This level floor divides a mobile robot's base from its cabinet, and 300 a year are needed. From the robot's centre, it rests on four M8 posts at (±140, ±105) and ties down the tops of four M6 guide shafts at (±182, ±76) and two M6 spring posts at (±182, 0), each of which pushes up with as much as 204 N of spring force; above, side frames bolt down with M6 at (±180, ±92) and cover the shaft screws, a tray lies flat over the middle, its 16 mm drain pipe slanting down through the plate at (-140, 131), a drain bracket is screwed down through the tray with M4 at (±16, 190), and a cabinet shell is held from below by pairs of M4 screws 36 apart at its four corners, centred on (±155.6, ±162.6). Motor drivers hang underneath on M4 screws at (±50, 74) and (±50, -54), as do two sensors that watch the ground ahead, on M3 screws at (±77.1, -177.4) and (±122.9, -172.6), whose plugs need 22 mm holes at (±100, -175); 44 mm cable grommets sit at (±100, 185), about 50 kg rests on top, and the surrounding skirt is an octagon 433.6 by 447.6 inside, which ends at y = -86 and leaves the rim's front, toward -y, open to view and touch.

Everything above must lie flat, so the screws for posts, shafts and springs are countersunk. An M8 countersink is about 4.5 mm deep. In 8 mm plate it leaves 3.5 mm under the head; in 6 mm it would leave 1.5 mm.

I use 6061 aluminium: the plate weighs about 3.6 kg, where steel of the same thickness would weigh over 10 kg, above the wheels. It also takes threads directly, so frames and drivers need no nuts.

The outline is laser-cut as an octagon of 432 by 446 mm, which leaves 0.8 mm to the skirt. Holes are drilled, countersunk and tapped in a jig. The shell's screws are countersunk from below, the others from above. Because part of the rim stays open to the hand, both its edges are chamfered by 0.5 mm, and the plate is powder coated.

The part in CadQuery (millimetres):

```python
"""Deck. The front faces -y; x and y are measured from the robot's centre, heights from the floor."""

import math
import cadquery as cq

HALF_WIDTH, HALF_DEPTH, CORNER, CORNER_R = 218, 225, 105, 70
DECK_TOP, DECK_T = 242, 8
DECK_Z = DECK_TOP - DECK_T
DECK_INSET, DECK_BREAK = 2, 0.5  # its rim lies open at the front, and is chamfered
POST_X = 140
POST_Y = 105
TRUNK_X, TRUNK_Y, GROMMET_HOLE = 100, 185, 44  # power climbs on the right, signals on the left
EDGE_X = 100
EDGE_Y = -175
EDGE_SPLAY = 6
EDGE_WAY = 22
SLIDE_X = 182
ROD_Y = 76
TAB_IN = 14
TAB_PITCH = 36
FRAME_SCREW_X = 180
FRAME_FOOT_Y = 92
TRAY_PIPE = (16, 2)
TRAY_PIPE_AT = (-140, 131)
DRAIN_Y = 206
CASES = {"Driver": (118, 75, 33, 4), "Edge sensor": (36, 26, 9, 3)}
EAR = 10
CLEAR = {3: 3.4, 4: 4.5, 5: 5.5, 6: 6.6, 8: 9}
SIDES = (1, -1)


def grid(dx, dy):
    return [(i * dx, j * dy) for i in SIDES for j in SIDES]


def plan(z, inset=0):
    """The octagon, set in by inset."""
    w, d, c = HALF_WIDTH - inset, HALF_DEPTH - inset, CORNER - inset * (2 - math.sqrt(2))
    points = [(w - c, -d), (w, c - d), (w, d - c), (w - c, d), (c - w, d), (-w, d - c), (-w, c - d), (c - w, -d)]
    return cq.Workplane("XY", origin=(0, 0, z)).polyline(points).close()


def countersunk(body, places, m):
    """Holes for ISO 10642 screws."""
    return body.pushPoints(places).cskHole(CLEAR[m], 2 * 1.12 * m, 90)


def ears(name):
    """How far a case's two screw holes lie from its centre."""
    return [s * (CASES[name][0] + EAR) / 2 for s in SIDES]


POSTS = grid(POST_X, POST_Y)
SLIDES = [(s * SLIDE_X, 0) for s in SIDES]
RODS = grid(SLIDE_X, ROD_Y)
DRIVER_HOLES = [(s * 50, 10 + e) for s in SIDES for e in ears("Driver")]
EDGES = [(s * EDGE_X, EDGE_Y) for s in SIDES]
SPLAY = math.radians(EDGE_SPLAY)
EDGE_HOLES = [(s * EDGE_X + e * math.cos(SPLAY), EDGE_Y + s * e * math.sin(SPLAY)) for s in SIDES for e in ears("Edge sensor")]
TRUNKS = [(s * TRUNK_X, TRUNK_Y) for s in SIDES]
TAB_HOLES = [
    (
        i * (HALF_WIDTH - CORNER / 2 - (TAB_IN - s * TAB_PITCH / 2) / math.sqrt(2)),
        j * (HALF_DEPTH - CORNER / 2 - (TAB_IN + s * TAB_PITCH / 2) / math.sqrt(2)),
    )
    for i in SIDES
    for j in SIDES
    for s in SIDES
]
FRAME_FEET = grid(FRAME_SCREW_X, FRAME_FOOT_Y)
DRAIN_HOLES = [(s * 16, DRAIN_Y - 16) for s in SIDES]
DECK_TAPS = {6: FRAME_FEET, 4: DRAIN_HOLES + DRIVER_HOLES, 3: EDGE_HOLES}
DECK_SINKS = {8: POSTS, 6: SLIDES + RODS}

deck = (
    plan(DECK_Z, DECK_INSET)
    .extrude(DECK_T)
    .edges("|Z")
    .fillet(CORNER_R - DECK_INSET)
    .faces("<Z or >Z")
    .edges()
    .chamfer(DECK_BREAK)
)

deck = deck.faces(">Z").workplane(origin=(0, 0, DECK_TOP))
deck = deck.pushPoints(TRUNKS).hole(GROMMET_HOLE)
deck = deck.pushPoints([TRAY_PIPE_AT]).hole(TRAY_PIPE[0] + 8)
deck = deck.pushPoints(EDGES).hole(EDGE_WAY)
for m, places in DECK_TAPS.items():
    deck = deck.pushPoints(places).hole(m)
for m, places in DECK_SINKS.items():
    deck = countersunk(deck, places, m)

# the tabs' screws enter from below
deck = countersunk(deck.faces("<Z").workplane(origin=(0, 0, DECK_Z)), TAB_HOLES, 4)

result = deck
```
